Two backup cells on a circuit board keep a robot's encoders counting, and this lid both closes their window in the iron base and carries the board. Measured from the window's centre, the opening is 58 x 90 mm, with M4 threads at (±34.5, ±30) mm in a milled seat 114 mm high; the board, 52 x 84 mm, hangs 10 mm inside on spacers whose 5 mm long M3 studs stand at (±22, ±38) mm. The lid is taken off by hand to change cells, must keep out paint mist and hold purge air at up to 10 mbar against a flat gasket, and 300 a year are wanted.

Lid and board should come out as one, so the spacers screw straight into the lid. A 5 mm plate takes the whole M3 stud, ten turns of thread, with nothing standing out in front. The threads go right through, so they are closed with thread lock.

The plate measures 78 x 110 mm with 6 mm corners, and laps the window by 10 mm on every side, 9.5 mm of it flat on the gasket inside the chamfered edge. Its four 4.5 mm holes lie along the two long sides; the short ends have no screws. There the plate's stiffness has to press the gasket over 24.5 mm beyond the last screw, another reason for 5 mm instead of thin sheet.

S235 is laser cut to outline, then drilled, tapped and chamfered. The laser leaves the outline sharp on both faces, and a hand grips it at every change of cells: hence the 0.5 mm chamfer all round, front and back. The board clears the window by 3 mm on each side, so it passes without tilting.

The part in build123d (millimetres):

```python
"""Battery lid."""

import math
from collections import namedtuple
from build123d import *

DRAFT = 1.5
EDGE_BREAK = 0.5                 # chamfer on cut edges that a hand meets
DRILL_POINT = 140
PITCH = {3: 0.5, 4: 0.7, 5: 0.8, 6: 1, 8: 1.25, 10: 1.5, 12: 1.75, 14: 2, 16: 1.5, 24: 1.5, 36: 1.5}
TAP_DRILL = {3: 2.5, 4: 3.3, 5: 4.2, 6: 5, 8: 6.8, 10: 8.5, 12: 10.2, 16: 14.5, 24: 22.5, 36: 34.5}
CLEAR = {3: 3.4, 4: 4.5, 5: 5.5, 6: 6.6, 8: 9, 10: 11, 12: 13.5, 14: 15.5}
X, Y, Z = Vector(1, 0, 0), Vector(0, 1, 0), Vector(0, 0, 1)
Holes = namedtuple("Holes", "face spots d depth kind sink_d sink point", defaults=("drill", 0, 0, DRILL_POINT))   # drill, tap or ream; counterbored first
Seat = namedtuple("Seat", "face d rise cored lead_in ramp", defaults=(0, 0, 0))   # round pocket: floor at the face, open over rise; ramp: length of a slender lead-in
Band = namedtuple("Band", "face d inner rise")                            # ring-shaped face round something that stands
Recess = namedtuple("Recess", "face corners rise")                        # pocket of any convex outline
Facing = namedtuple("Facing", "face length width rise")                   # plain face, centred on the face's origin
Slot = namedtuple("Slot", "face length d rise")                           # round-ended, from the face's origin along x to its open end
Groove = namedtuple("Groove", "face inner width depth")                   # for an O-ring in a face
Rim = namedtuple("Rim", "face d hollow first sweep", defaults=(False, 0, 360))   # broken edge of a round boss, or of a pocket's mouth
Verge = namedtuple("Verge", "face circles")                               # broken edge all round an outline
Arris = namedtuple("Arris", "face start end")                             # broken straight edge, with the metal on its right
Mouths = namedtuple("Mouths", "face spots d")                             # broken edges of holes


def face(origin, normal):
    return Plane(origin, x_dir=Y if abs(normal.X) > 0.99 else X, z_dir=normal)


def four_corners(x, y):
    return [(x, y), (-x, y), (-x, -y), (x, -y)]


def oblong(x0, x1, y0, y1, r):
    return [(x0, y0, r), (x1, y0, r), (x1, y1, r), (x0, y1, r)]


def rounded(corners):
    """The corner circles (x, y, r) of a polygon that runs anticlockwise; r is negative in a hollow corner."""
    circles = []
    for before, (x, y, r), after in zip(corners[-1:] + corners[:-1], corners, corners[1:] + corners[:1]):
        here = Vector(x, y)
        a, b = (Vector(*before[:2]) - here).normalized(), (Vector(*after[:2]) - here).normalized()
        centre = here + (a + b).normalized() * (r / math.sin(math.acos(a.dot(b)) / 2))
        circles.append((centre.X, centre.Y, math.copysign(r, b.cross(a).Z)))
    return circles


def tangents(circles, inset=0):
    """The straight runs (start, end) of a band laid round the circles."""
    runs = []
    for (x0, y0, r0), (x1, y1, r1) in zip(circles, circles[1:] + circles[:1]):
        way = math.atan2(y1 - y0, x1 - x0) - math.asin((r1 - r0) / math.hypot(x1 - x0, y1 - y0))
        out = Vector(math.sin(way), -math.cos(way))
        runs.append((Vector(x0, y0) + out * (r0 - inset), Vector(x1, y1) + out * (r1 - inset)))
    return runs


def outline(circles, inset=0):
    """The face inside that band."""
    runs, edges = tangents(circles, inset), []
    for (start, end), (following, _) in zip(runs, runs[1:] + runs[:1]):
        edges.append(Edge.make_line(start, end))
        if (following - end).length > 1e-6:
            edges.append(Edge.make_tangent_arc(end, end - start, following))
    return Face(Wire(edges))


def prism(plane, circles, height, inset=0):
    with BuildPart() as body:
        extrude(plane * outline(circles, inset), height, dir=plane.z_dir)
    return body.part


def block(plane, circles, up, down=0, edge=0, inset=0, draft=DRAFT):
    """A cast body: widest on the plane, drafted above and below it, its far edges rounded."""
    levels = [z for z in (-down, up) if z]
    with BuildPart() as body:
        loft([plane.offset(z) * outline(circles, inset + abs(z) * math.tan(math.radians(draft))) for z in sorted([0, *levels])], ruled=True)
        if edge:
            fillet([e for e in body.edges() if any(abs(plane.to_local_coords(e.center()).Z - z) < 0.01 for z in levels)], edge)
    return body.part


def turned(profile, plane=Plane.XY):
    """A round body about the plane's normal, from points (r, z) or (r, z, corner radius) that run anticlockwise."""
    with BuildPart() as body:
        section = Plane(plane.origin, x_dir=plane.x_dir, z_dir=-plane.y_dir)
        revolve(section * outline(rounded([(*p, 0)[:3] for p in profile])), Axis(plane.origin, plane.z_dir))
    return body.part


def sleeve(bore, d, z0, z1, plane=Plane.XY):
    return turned([(bore / 2, z0), (d / 2, z0), (d / 2, z1), (bore / 2, z1)], plane)


def drilled_depth(holes):
    return holes.depth + {"drill": 0, "tap": 2 * PITCH.get(holes.d, 1), "ream": 1}[holes.kind]


def cutters(*features):
    """The room that the machined features take out of a piece."""
    rooms, wedge = [], [(-2 * EDGE_BREAK, EDGE_BREAK), (EDGE_BREAK, -2 * EDGE_BREAK), (EDGE_BREAK, EDGE_BREAK)]   # outward and upward from an edge
    for f in features:
        if isinstance(f, Seat):
            r, c = f.d / 2, f.lead_in
            mouth = [(r, f.rise - (f.ramp or c)), (r + c, f.rise)] if c else [(r, f.rise)]
            rooms.append(turned([(0, 0), (r, 0), *mouth, (0, f.rise)], f.face))
        elif isinstance(f, Band):
            rooms.append(sleeve(f.inner, f.d, 0, f.rise, f.face))
        elif isinstance(f, Recess):
            rooms.append(prism(f.face, rounded(f.corners), f.rise))
        elif isinstance(f, Facing):
            rooms.append(prism(f.face, rounded(oblong(-f.length / 2, f.length / 2, -f.width / 2, f.width / 2, 0)), f.rise))
        elif isinstance(f, Slot):
            rooms.append(prism(f.face, [(0, 0, f.d / 2), (f.length, 0, f.d / 2)], f.rise))
        elif isinstance(f, Groove):
            rooms.append(sleeve(f.inner, f.inner + 2 * f.width, -f.depth, 0.5, f.face))
        elif isinstance(f, Rim):
            section = Face(Wire.make_polygon([(f.d / 2 + (-out if f.hollow else out), 0, z) for out, z in wedge]))
            rooms.append(f.face.location * Rot(0, 0, f.first) * Solid.revolve(section, f.sweep, Axis.Z))
        elif isinstance(f, Mouths):
            cone = turned([(0, -f.d / 2 - EDGE_BREAK), (f.d / 2 + 2 * EDGE_BREAK, EDGE_BREAK), (0, EDGE_BREAK)])
            rooms += [f.face.location * Pos(*spot) * cone for spot in f.spots]
        elif isinstance(f, Verge):
            below = f.face.offset(-2 * EDGE_BREAK)
            rooms.append(prism(below, f.circles, 3 * EDGE_BREAK, -2 * EDGE_BREAK) - block(below, f.circles, 3 * EDGE_BREAK, inset=-EDGE_BREAK, draft=45))
        elif isinstance(f, Arris):
            run = Vector(f.end) - Vector(f.start)
            section = Face(Wire.make_polygon([Vector(f.start) + Z.cross(run).normalized() * out + Z * z for out, z in wedge]))
            rooms.append(f.face.location * Solid.extrude(section, run))
        else:
            r, deep = (TAP_DRILL[f.d] if f.kind == "tap" else f.d) / 2, drilled_depth(f)
            wall = [(0, -deep - r / math.tan(math.radians(f.point / 2))), (r, -deep)]
            wall += [(r, -f.depth), (f.d / 2, -f.depth)] if f.kind == "tap" else []
            mouth = [(f.d / 2, 0), (f.sink_d / 2, 0), (f.sink_d / 2, f.sink), (0, f.sink)] if f.sink else [(f.d / 2, 0), (0, 0)]
            hole = turned(wall + mouth)
            rooms += [f.face.location * Pos(*spot) * hole for spot in f.spots]
    return rooms


BATTERY_HALF = (39, 55)
BATTERY_SPOTS = four_corners(34.5, 30)


def across(z, normal=Z):
    return face((0, 0, z), normal)


Flat = namedtuple("Flat", "rim windows t holes", defaults=({},))
BOARD_SPOTS = four_corners(22, 38)
BATTERY_RIM, BATTERY_LID_T = rounded([(x, y, 6) for x, y in four_corners(*BATTERY_HALF)]), 5
BATTERY_LID = Flat(BATTERY_RIM, [], BATTERY_LID_T, {"screws": Holes(across(BATTERY_LID_T), BATTERY_SPOTS, CLEAR[4], BATTERY_LID_T + 1),
                                                    "pillars": Holes(across(BATTERY_LID_T), BOARD_SPOTS, 3, BATTERY_LID_T + 2, "tap"),
                                                    "front edge": Verge(across(BATTERY_LID_T), BATTERY_RIM), "back edge": Verge(across(0, -Z), BATTERY_RIM)})
flat = BATTERY_LID

region = lambda circles: Face(Wire.make_circle(circles[0][2], across(0).shift_origin((*circles[0][:2], 0)))) if len(circles) == 1 else outline(circles)
with BuildPart() as piece:
    with BuildSketch():
        add(region(flat.rim))
        for window in flat.windows:
            add(region(window), mode=Mode.SUBTRACT)
    extrude(amount=flat.t)
    if flat.holes:
        add(cutters(*flat.holes.values()), mode=Mode.SUBTRACT)

result = piece.part
```
